A coil spring presses a motor against its ring with 59 N, and the motor's torque depends on that force. Your piece backs the spring up from outside the body. It has to give the right spring length without any setting, and come out for service.

Distances are inward from the body's outer face. The spring is 4.5 across, 2.7 inside and 5.0 long when fitted; its far end rests at 6.0. The body has an M6 x 0.5 thread right through its 4.7 wall, square to the face. Allow for a coil 0.15 over size that grows another 0.04 under load.

On the outer face there is room for 7.6 mm across. Nothing may stand out more than 0.75 mm, because mounting screws pass close by. It works in vacuum after an 80 C bake, so no glue and no trapped gas. Yearly need: 300.

With the spring's far end at 6.0 and 5.0 of length wanted, its near end must lie 1.0 inside the face. So the screw is a cup with its floor 1.0 below the head, and it is simply tightened until the head meets the body. The floor is held to ±0.04; at 46 N/mm that is about 2 N.

The bore is 4.75, which still clears a coil of 4.69. About 0.3 of wall is left under the M6 x 0.5 thread, so I use 420 stainless, turned from bar. The cup reaches 4.5 in and guides most of the spring.

The head is 7 across and only 0.6 high, to let the mounting screws pass. It has no depth for a socket of its own, so the hexagon for a 2 mm key is broached through head and floor, 1.6 in all. It also vents the cup, and is narrower than the spring's 2.7 bore, so the coil keeps its seat.

The model, in CadQuery:

```python
"""Preload screw. Guides the spring; its head stops it, so it needs no setting and no glue. The origin is under the head"""

from math import cos, radians
import cadquery as cq

ACROSS_CORNERS = 52
LEAD_IN = 0.3
BREAK = 0.2  # chamfer on small turned edges
RUN_OUT_W = 0.9
RING_OD = 27
LEG_L = 3
LEG_TIP = RING_OD / 2 + 0.5
BRIDGE_T = 1
SEAT_X = LEG_TIP + LEG_L + BRIDGE_T
SEAT_T = 2
SPRING_OD = 4.5
SPRING_L = 5
SPRING_X = SEAT_X + SEAT_T
SPRING_PLAY = 0.25  # in the screw: for the coil's tolerance (EN 15800 grade 2) and its growth under load
PRELOAD_D, PRELOAD_SCREW_L, PRELOAD_BORE = 6, 4.5, SPRING_OD + SPRING_PLAY  # M6 x 0.5
PRELOAD_HEAD_D, PRELOAD_HEAD_H, PRELOAD_NECK_D, PRELOAD_HEX = 7, 0.6, 5.35, 2.05  # for a 2 mm key, ISO 2936
PRELOAD_FLOOR = ACROSS_CORNERS / 2 - SPRING_X - SPRING_L  # under the head


bore, thread, head, floor = PRELOAD_BORE / 2, PRELOAD_D / 2, PRELOAD_HEAD_D / 2, -PRELOAD_FLOOR
neck = PRELOAD_NECK_D / 2
section = [
    (0, floor),
    (bore, floor),
    (bore, -PRELOAD_SCREW_L),
    (thread - LEAD_IN, -PRELOAD_SCREW_L),
    (thread, -PRELOAD_SCREW_L + LEAD_IN),
    (thread, -RUN_OUT_W),
    (neck, -RUN_OUT_W),
    (neck, 0),
    (head, 0),
    (head, PRELOAD_HEAD_H - BREAK),
    (head - BREAK, PRELOAD_HEAD_H),
    (0, PRELOAD_HEAD_H),
]
screw = cq.Workplane("XZ").polyline(section).close().revolve(360, (0, 0, 0), (0, 1, 0))

hexagon = (
    cq.Workplane("XY", origin=(0, 0, floor))  # right through, to vent
    .polygon(6, PRELOAD_HEX / cos(radians(30)))
    .extrude(PRELOAD_FLOOR + PRELOAD_HEAD_H)
)
screw = screw.cut(hexagon)

result = screw
```
